At the end of a clamp's piston rod, a sliding fork drives a link and carries two track rollers. Take the roller pin's axis as datum. The pin, 13.97 mm, is fixed in this part; the link on it is 12 mm thick with a 12 mm eye radius, and a 26 mm roller runs outside each ear, from 10.6 mm off the middle. A wall 15 mm ahead is the end stop. The rod screws in from behind, 12 mm deep on M12 × 1, its shoulder at 32 mm. Hardened tracks lie 13 mm to the rear; at the end stop they reach in behind the ears too, and from 16.4 mm behind the pin they leave a gap of 20.8 mm between them. A switch 25.3 mm behind the pin, its face 16.5 mm rearward, must see the part arrive with 1 mm of gap. The link pushes rearward with 33.3 kN at most, but each roller should bear only about 9 kN of it. The room is 23 mm wide. 1,500 a year.

The rollers may take 18 of the 33.3 kN, so the fork itself must take the rest, but only at high load. Each ear has a ground pad, 12 mm long, that ends 12.93 mm from the pin's axis, 0.07 mm short of the track. When the rollers give, it lands and bears about 7.7 kN/(12 × 4.2) = 150 MPa.

I mill the part from 42CrMo4 bar that is already quenched and tempered, so nothing warps afterwards. The ears are bored in line before the 12.4 mm slot is cut. The slot ends 13 mm behind the pin, 1 mm clear of the link's eye, and the drilled thread stops 3 mm short of it at full diameter. The 11 mm drill needs a 140° point, which is 2 mm long; a 118° point, 3.3 mm long, would break into the slot.

The nose reaches exactly 15 mm ahead, since it sets where the clamp locks. A lug 12 mm wide rises to 15.5 mm for the switch; its front edge, 25 mm behind the pin, comes under the switch just before the end stop.

The model, in OpenSCAD:

```openscad
// Rod end.

$fn = 96;

PIN_BORE = 13.94;
FORK_W = 20.8;  // over the ears
FORK_GAP = 12.4;  // between the ears
LEAD = 0.5;
ROLLER_D = 26;
NOSE = 15;
NOSE_EDGE = 5;
ROD_END_L = 32;
ROD_END_H = 24;
FORK_DEPTH = 13;
BACKUP_L = 12;
BACKUP_GAP = 0.07;
BACKUP_H = ROLLER_D / 2 - BACKUP_GAP;
ROD_THREAD = [12, 1];  // diameter, pitch
ROD_THREAD_DEPTH = 14;
// a lug on the rod end signals "closed"
TARGET_H = 15.5;
CLOSED_TARGET_L = 7;
CLOSED_TARGET_W = 12;
EPS = 0.01;

// A hole down from the origin, with a lead-in.
module bore(d, depth, lead = 0) {
    translate([0, 0, -depth])
        cylinder(d = d, h = depth + EPS);
    if (lead > 0)
        translate([0, 0, -lead])
            cylinder(r1 = d / 2, r2 = d / 2 + lead + EPS, h = lead + EPS);
}

// A blind thread, drilled some pitches deeper.
module tapped(thread, depth, run_out = 3) {
    d = thread[0];
    pitch = thread[1];
    bore(d, depth);
    bore(d - pitch, depth + run_out * pitch);
}

module side() {
    polygon([
        [-NOSE + NOSE_EDGE, -ROD_END_H / 2],
        [ROD_END_L, -ROD_END_H / 2],
        [ROD_END_L, ROD_END_H / 2],
        [-NOSE + NOSE_EDGE, ROD_END_H / 2],
        [-NOSE, ROD_END_H / 2 - NOSE_EDGE],
        [-NOSE, -ROD_END_H / 2 + NOSE_EDGE]
    ]);
    translate([-BACKUP_L / 2, 0])
        square([BACKUP_L, BACKUP_H]);
}

module fork() {
    difference() {
        union() {
            linear_extrude(height = FORK_W, center = true)
                side();
            translate([ROD_END_L - CLOSED_TARGET_L, 0, -CLOSED_TARGET_W / 2])
                cube([CLOSED_TARGET_L, TARGET_H, CLOSED_TARGET_W]);
        }
        translate([FORK_DEPTH - 2 * ROD_END_L, -ROD_END_H, -FORK_GAP / 2])
            cube([2 * ROD_END_L, 2 * ROD_END_H, FORK_GAP]);
        translate([0, 0, FORK_W / 2])
            bore(PIN_BORE, FORK_W + EPS, LEAD);
        translate([ROD_END_L, 0, 0])
            rotate([0, 90, 0])
                tapped(ROD_THREAD, ROD_THREAD_DEPTH, 2);
    }
}

fork();
```
